Front of a vehicle connector: it mates with an IEC 62196-2 Type 2 inlet and holds seven contacts. In mm, z from the rim, y toward the flat.

Inlet: well 51.8 across, flat at y=18.9, 35.5 deep; outside below 64.5. Tubes 13.8 (6 mm pins) and 9.3 (3 mm pins) end at z=8. A locking bolt enters at z=18, from either side or through the flat.

Contacts: earth (0,0); power (±16,0), (±8,-13.9); signal (±8,11.2). Mouths: 10, 13, signals 18 (-x) and 22. Bodies 8 or 4.5; collars 10.2 or 6.4, z=42 to 47, grooved to 8 or 5 for O-rings of 1.5 or 1 cord.

Handle: 4 mm wall from z=38.55, opening 53.7, rebate 56.5 across for a 2 mm cord.

Retainer: lies on z=49, its rim reaching forward to z=42.9 behind the handle's wall and its spigots to z=47 behind the collars; holes (±19.5,-11.5), (0,15.5) for 2.9 mm thread-forming screws.

Soft cap: 59.2 across inside its ribs at z=38.5.

100 N push or pull. Rain, -25 to +40 °C. 20,000 a year.

The inlet fixes the front, so my choices lie in the draft, the seals and the way the loads get through. I mould it in PA6-GF30 V0, which is stiff, insulating and flame retardant.

With 0.6° of draft the well runs from 52.1 mm at the rim to 51.4 at its floor, either side of the nominal 51.8. It has to be gauged. The outside is 60.2 mm at the shoulder, so the cap's ribs are squeezed by 0.5 mm. Three windows, 7 x 5 mm, take the bolt.

The shoulder at z = 38.5 takes the push from the handle. The retainer, screwed on behind, takes the pull. Between them a 53.4 mm spigot leaves the cord 1.55 mm in its rebate, a 22% squeeze.

The bores are 0.6 mm wider than the contacts' bodies, so sprung fingers can open. Each collar rests on a step at z = 42. Round the large collars the bore is about 10.4 mm and squeezes the O-ring by 20%.

CAD program (CadQuery, mm):

```python
"""Nose."""

import math
import cadquery as cq

DRAFT = 0.7  # of the screw bosses and their pilot holes
PILOT = 2.35
WELL_D, WELL_FLAT, WELL_DEPTH, TUBE_Z = 51.8, 18.9, 35.5, 8
NOSE_WALL = 4
SHOULDER_Z = 38.5
SPIGOT = 0.8
COLLAR_Z = 42
COLLAR_END = 47
NOSE_END = 49
POWER = dict(tube=13.8, pin=6, mouth=13, body=8, collar=10.2)
SIGNAL = dict(tube=9.3, pin=3, mouth=22, body=4.5, collar=6.4)
EARTH, PROXIMITY = {**POWER, "mouth": 10}, {**SIGNAL, "mouth": 18}  # earth makes first, the pilot last
WAYS = {"PE": (EARTH, (0, 0)), "L1": (POWER, (-16, 0)), "L2": (POWER, (-8, -13.9)), "L3": (POWER, (8, -13.9)), "N": (POWER, (16, 0)),
        "CP": (SIGNAL, (8, 11.2)), "PP": (PROXIMITY, (-8, 11.2))}
LOCK_Z = 18
LOCK_WINDOWS = {0: WELL_D / 2, 90: WELL_FLAT, 180: WELL_D / 2}  # for the car's locking bolt, at the sides or on top
RETAINER_SCREWS = [(-19.5, -11.5), (19.5, -11.5), (0, 15.5)]


def lean(height, angle=DRAFT):
    return abs(height) * math.tan(math.radians(angle))


def turned(*points):
    """A solid of revolution about z, from (diameter, z) points."""
    return cq.Workplane("XZ").polyline([(d / 2, z) for d, z in points]).close().revolve(360, (0, 0, 0), (0, 1, 0))


def post(d, tip, root):
    """A drafted boss or core pin: d across at z = tip, wider at z = root."""
    return turned((0, tip), (d, tip), (d + 2 * lean(root - tip), root), (0, root))


def flatted(grow):
    """The outline of the well, grown by so much."""
    return (
        cq.Sketch()
        .circle(WELL_D / 2 + grow)
        .push([(0, WELL_FLAT + grow + WELL_D / 2)])
        .rect(2 * WELL_D, WELL_D, mode="s")
        .reset()
        .clean()
        .vertices(">Y")
        .fillet(3 + grow)
        .reset()
    )


def flatted_prism(grow, z, to, taper=0.6):
    """That outline drawn from z up to another height, where it is smaller."""
    return cq.Workplane("XY", origin=(0, 0, z)).placeSketch(flatted(grow)).extrude(to - z, taper=taper)


def flatted_loft(grow, z, to, taper=0.6):
    """That outline, its flat and corners as splines, lofted from z down to another height, where it is smaller."""
    outline = flatted(grow).faces().val().outerWire()
    smaller = outline.offset2D(-lean(to - z, taper), "intersection")[0]
    larger = cq.Wire.assembleEdges(
        [e.transformGeometry(cq.Matrix()) if e.Center().y > 0 else e for e in outline.Edges()]
    )
    loft = cq.Solid.makeLoft([larger.moved(cq.Location((0, 0, z))), smaller.moved(cq.Location((0, 0, to)))])
    return cq.Workplane(obj=loft)


def lock_window(angle, depth=2 * NOSE_WALL):
    outline = cq.Sketch().rect(7, 5).vertices().fillet(0.8).reset()
    return (
        cq.Workplane("YZ", origin=(LOCK_WINDOWS[angle] - 1, 0, LOCK_Z))
        .placeSketch(outline)
        .extrude(depth, taper=-2)
        .rotate((0, 0, 0), (0, 0, 1), angle)
    )


nose = (
    flatted_loft(NOSE_WALL + 0.2, SHOULDER_Z, 0)
    .faces("<Z").edges().chamfer(0.8)
    .union(flatted_prism(SPIGOT, SHOULDER_Z, NOSE_END))
    .cut(flatted_prism(0.15, 0, WELL_DEPTH))
    .cut(flatted_loft(SPIGOT - 2.4, NOSE_END, SHOULDER_Z))
)
for x, y in RETAINER_SCREWS:
    nose = nose.union(post(5.8, NOSE_END, SHOULDER_Z).translate((x, y, 0)))

for size, (x, y) in WAYS.values():  # each bore ends in a lead-in for its O-ring
    tube, bore, lip, collar = size["tube"], size["body"] + 0.6, size["mouth"] - 0.5, size["collar"]
    sleeve = turned((0, TUBE_Z), (tube - 1.2, TUBE_Z), (tube - 0.3, TUBE_Z + 0.5), (tube + 0.3, WELL_DEPTH),
                    (tube + 0.3, SHOULDER_Z), (tube, NOSE_END), (0, NOSE_END))
    core = turned((0, TUBE_Z), (size["pin"] + 1.4, TUBE_Z), (size["pin"] + 0.7, TUBE_Z + 0.5), (size["pin"] + 0.4, lip),
                  (bore, lip), (bore + 2 * lean(COLLAR_Z - lip, 0.6), COLLAR_Z),
                  (collar + 0.15, COLLAR_Z), (collar + 0.25, COLLAR_END + 0.4), (collar + 1.1, NOSE_END), (0, NOSE_END))
    nose = nose.union(sleeve.translate((x, y, 0))).cut(core.translate((x, y, 0)))

for x, y in RETAINER_SCREWS:
    nose = nose.cut(post(PILOT - 0.05, SHOULDER_Z - 0.5, NOSE_END).translate((x, y, 0)))
for angle in LOCK_WINDOWS:
    nose = nose.cut(lock_window(angle))

result = nose
```
